Two identical guides, one at each end, keep a compression spring straight and centred on its rod in the counterbalance of a holder arm.

- Spring: 41 mm outside, 30.4 mm inside, closed and ground ends. It works between 136 and 88.5 mm and pushes with up to 1,090 N.
- Rod: 5 mm, on the spring's axis. It slides through one guide as the arm moves.
- Behind one guide is a bar with a flat 10.6 mm wide; behind the other, a steel washer of 15 mm outside and 5.3 mm inside diameter.
- The two guides must never meet inside the spring.
- The strut moves slowly by hand, near people, so it must not scrape or squeak. It is closed in and not serviced.
- 120 pieces a year, two for each arm.

Coils rub on the guide and the rod slides in it, so acetal suits: quiet against steel without wearing it. The piece is a plain turned part.

The stem is 29 mm across, 1.4 mm under the spring's bore, and tapers to 26 mm at the tip so the spring slips on. It reaches 39.5 mm into the spring from each end. At the shortest length of 88.5 mm, the two stems stay 9.5 mm apart.

The flange matches the spring's 41 mm and is 6.5 mm thick. The spring presses on a mean diameter of 35.7 mm, only 3.4 mm outside the stem, which bends the flange's root by about 6 MPa. A radius of 0.8 mm there softens the corner. The washer presses the back with 1,090 / 155 = 7 MPa, which acetal carries. The bore is 5.2 mm, for a free slide on the rod.

CAD program (CadQuery, mm):

```python
"""Shoulder guide."""

import math
import cadquery as cq

FLANGE, WIRE, OUTER = 6.5, 5.3, 41
ROD_D = 5
SPRING_GUIDE_L, GUIDE_ROOT = 46, 0.8                 # the shoulder's guides have a radius between flange and tube
LEAD_IN = 0.4

tube = math.floor(OUTER - 2 * WIRE - 0.5)
bore = ROD_D + 0.2

guide = (
    cq.Workplane("XZ")
    .polyline([
        (bore / 2, 0),
        (OUTER / 2, 0),
        (OUTER / 2, FLANGE),
        (tube / 2, FLANGE),
        (tube / 2, SPRING_GUIDE_L - 4),
        ((tube - 3) / 2, SPRING_GUIDE_L),
        (bore / 2, SPRING_GUIDE_L),
    ])
    .close()
    .revolve(360, (0, 0), (0, 1))
)

# a lead-in on the flange's rim and on both ends of the bore
guide = guide.edges(cq.selectors.RadiusNthSelector(-1)).chamfer(LEAD_IN)
guide = guide.edges(cq.selectors.RadiusNthSelector(0)).chamfer(LEAD_IN)

# root of the tube: its radius comes after the bore, the bore's lead-in and the tip
guide = guide.edges(cq.selectors.RadiusNthSelector(3)).edges("<Z").fillet(GUIDE_ROOT)

result = guide
```
